Needed: the axle of a small caster roller, 100,000 a year.

- The roller is 18 mm wide, with a bore that is 3.16 mm at its narrowest, in the middle.
- It runs between two acetal cheeks. Their inner faces are 19.0 mm apart and their outer faces 23.1 mm, with a 2.95 mm hole in each.
- The axle goes in from one side by a straight push. It must then stay put and not turn with the roller.
- Load 10 N at the middle of the roller.
- Damp floors, dust and hair.

A straight push from one side suggests a headed pin: the head stops it at the right depth. The shank is 3 mm, a press of 0.05 mm in both cheeks, and a rolled knurl under the head keeps it from turning. At 23.5 mm long it fills both holes. The far end has a 0.4 mm chamfer to find the second hole.

With 10 N at the middle of a 19 mm span, the bending moment is 48 N mm and the stress 18 MPa, so soft low-carbon steel is ample. That steel also heads well. One blow forms the 4.6 x 0.8 mm head from wire with almost no waste, where turning would cut the head's surplus away from thicker bar. Zinc plating protects it from the damp.

The part in FreeCAD (millimetres):

```python
"""Roller pin. The rolled knurl under its head, 1.5 long and 3.1 across its ridges, is not drawn."""

import FreeCAD as App
import Part
from FreeCAD import Vector

ROLLER_PIN = (3, 23.5)
ROLLER_PIN_HEAD = (4.6, 0.8)


def rim(solid, z):
    """The circular edges at height z."""
    return [e for e in solid.Edges if isinstance(e.Curve, Part.Circle) and abs(e.CenterOfMass.z - z) < 1e-6]


(d, length), (head, high) = ROLLER_PIN, ROLLER_PIN_HEAD
pin_head = Part.makeCylinder(head / 2, high, Vector(0, 0, -high))
pin_head = pin_head.makeFillet(0.3, rim(pin_head, -high))
shank = Part.makeCylinder(d / 2, length)
shank = shank.makeChamfer(0.4, rim(shank, length))
roller_pin = pin_head.fuse(shank).removeSplitter()

result = roller_pin
Part.show(result)
```
